In a geared model servo, hardened steel pins carry the gears, and their ends are held in plastic bosses. This part goes between pin and plastic.
- Pin: Ø2.01 mm. At one place it stands still under 90 N; at two others it turns at up to 600 rpm under up to 35 N. Play on the pin no more than 0.04 mm, as it shows as slack at the output.
- Boss: Ø7 mm, glass-filled nylon, bored to suit. Leave at least 0.8 mm of plastic all round and load it with no more than 20 MPa.
- Depth available from the boss's face: 1.5 mm. A gear's end may rub on the part, which must lie flush with that face.
- The pin is pushed in blind during assembly.
- Grease for life. Three per servo, 150,000 a year.

The plastic's limit sets the size. At 5 mm outside and 1.2 mm long, the bush spreads 90 N over 6 mm², which is 15 MPa; the bare pin would put 37 MPa on the same depth. About 1 mm of boss remains round it.

Brass suits a greased hardened pin and turns quickly from bar, which counts at 150,000 a year. The bore is reamed to 2.03 mm, so the pin has 0.02 mm of play.

One end has a 0.15 mm countersink that guides the pin in. The other has a 0.1 mm chamfer outside, to enter the boss without shaving it. A plain cylinder is enough: it is a push fit, and the gear beside it shuts it in.

The part in build123d (millimetres):

```python
"""Pin bush."""

from build123d import *

pin_d = 2
running_bore = pin_d + 0.03
pin_lead_in = 0.15
seat_d = 5
seat_length = 1.2
edge_break = 0.1
ON_BASE = (Align.CENTER, Align.CENTER, Align.MIN)
bore = running_bore

with BuildPart() as bush:
    Cylinder(seat_d / 2, seat_length, align=ON_BASE)
    chamfer(bush.edges().group_by(Axis.Z)[0], edge_break)
    with Locations((0, 0, seat_length)):
        CounterSinkHole(bore / 2, bore / 2 + pin_lead_in, seat_length, 90)

result = bush.part
```
